The hub carries all the torque from a robot's shoulder reducer into its upper arm: 120 Nm held, 250 Nm at peaks, in both directions.

Take the reducer's output face as zero, outward as plus. That face has a Ø26 bore, eight M8 threads on Ø42 from 22.5°, 13 deep, and a slot for a 4 mm dowel at 180° on the same circle. The reducer is full of grease, which must stay in and be topped up through the hub.

The arm's cast aluminium cheek has a Ø80 bore and a seat face at +12, with eight M5 threads on Ø90.5 from 22.5°. A 5 mm dowel stands 6 mm out of the seat at 0°, on that circle. A Ø101 recess surrounds the seat, and a cover leaves room to about +40.

The hub goes in from outside, after the arm is in place. Need: 400 a year.

Friction under the screws should carry 250 Nm without help from the dowels. Eight M8 at 23 kN each give 8 × 23,000 × 0.15 × 0.021 = 580 Nm at the reducer. Eight M5 at 6 kN give about 325 Nm at the cheek.

An M8 head at 23 kN presses on its 69 mm² with about 335 MPa. That would crush 6061 aluminium, so the hub is C45 steel, turned and then nickel plated against rust.

A Ø25.96 spigot centres it in the reducer and a Ø79.96 body in the cheek. The flange is Ø100 and 6 mm thick. The M8 heads sit in a Ø70 recess on an 8 mm floor.

The 4 mm dowel is pressed into the hub on the bench, so no pressing force reaches the reducer's rollers. The cheek's dowel meets a slot 0.4 mm longer than wide, which sets the angle and leaves centring to the body. An O-ring groove in the spigot keeps the grease in, and an M6 thread through the centre takes the filling plug.

The model, in CadQuery:

```python
"""Shoulder drive hub."""

import cadquery as cq

CHAMFER = 0.5
BARREL_Y = 58
CLEAR = {5: 5.5, 8: 9}
PLAY = 0.04
PIN_TRAVEL = 0.2

# The screw circle to the cup's output
OUT_PCD, OUT_COUNT, OUT_D, OUT_START, OUT_PIN = 42, 8, 8, 22.5, 4
OUT_BORE = 26

# The hub and the screw circle in its flange
BODY, FLANGE, THICK = 80, 100, 6
PCD, COUNT, D, START, PIN = 90.5, 8, 5, 22.5, 5

ARM_SEAT_Y = 70
HUB_SEAT, HUB_FLOOR, GREASE_PLUG = ARM_SEAT_Y - BARREL_Y, 8, 6
HUB_SPIGOT = 6
HUB_GROOVE = (-4.2, -2)
HUB_GLAND = 1.25

top = HUB_SEAT + THICK
room = (BODY - 10) / 2
spigot = (OUT_BORE - PLAY) / 2
root = OUT_BORE / 2 - HUB_GLAND
body = (BODY - PLAY) / 2
flange = FLANGE / 2

# A turned profile (radius, z), with its outer corners chamfered
profile = [
    (0, -HUB_SPIGOT),
    (spigot - CHAMFER, -HUB_SPIGOT),
    (spigot, -HUB_SPIGOT + CHAMFER),
    # the O-ring's groove in the spigot
    (spigot, HUB_GROOVE[0]),
    (root, HUB_GROOVE[0]),
    (root, HUB_GROOVE[1]),
    (spigot, HUB_GROOVE[1]),
    (spigot, 0),
    (body - CHAMFER, 0),
    (body, CHAMFER),
    (body, HUB_SEAT),
    (flange - CHAMFER, HUB_SEAT),
    (flange, HUB_SEAT + CHAMFER),
    (flange, top - CHAMFER),
    (flange - CHAMFER, top),
    (room + CHAMFER, top),
    (room, top - CHAMFER),
    (room, HUB_FLOOR),
    (0, HUB_FLOOR),
]

piece = cq.Workplane("XZ").polyline(profile).close().revolve(360, (0, 0), (0, 1))

# Flange: screw holes, and a slot at +x for the dowel that clocks the circle
piece = (
    piece.faces(">Z").workplane(origin=(0, 0, 0))
    .polarArray(PCD / 2, START, 360, COUNT)
    .hole(CLEAR[D])
    .faces(">Z").workplane(origin=(0, 0, 0))
    .center(PCD / 2, 0)
    .slot2D(PIN + PLAY + 2 * PIN_TRAVEL, PIN + PLAY)
    .cutThruAll()
)

# Floor: screw holes, the dowel's seat at -x and the grease plug's hole
piece = (
    piece.faces(">Z").workplane(origin=(0, 0, 0))
    .polarArray(OUT_PCD / 2, OUT_START, 360, OUT_COUNT)
    .hole(CLEAR[OUT_D])
    .faces(">Z").workplane(origin=(0, 0, 0))
    .pushPoints([(-OUT_PCD / 2, 0)])
    .hole(OUT_PIN)
    .faces(">Z").workplane(origin=(0, 0, 0))
    .hole(GREASE_PLUG)
)

result = piece
```
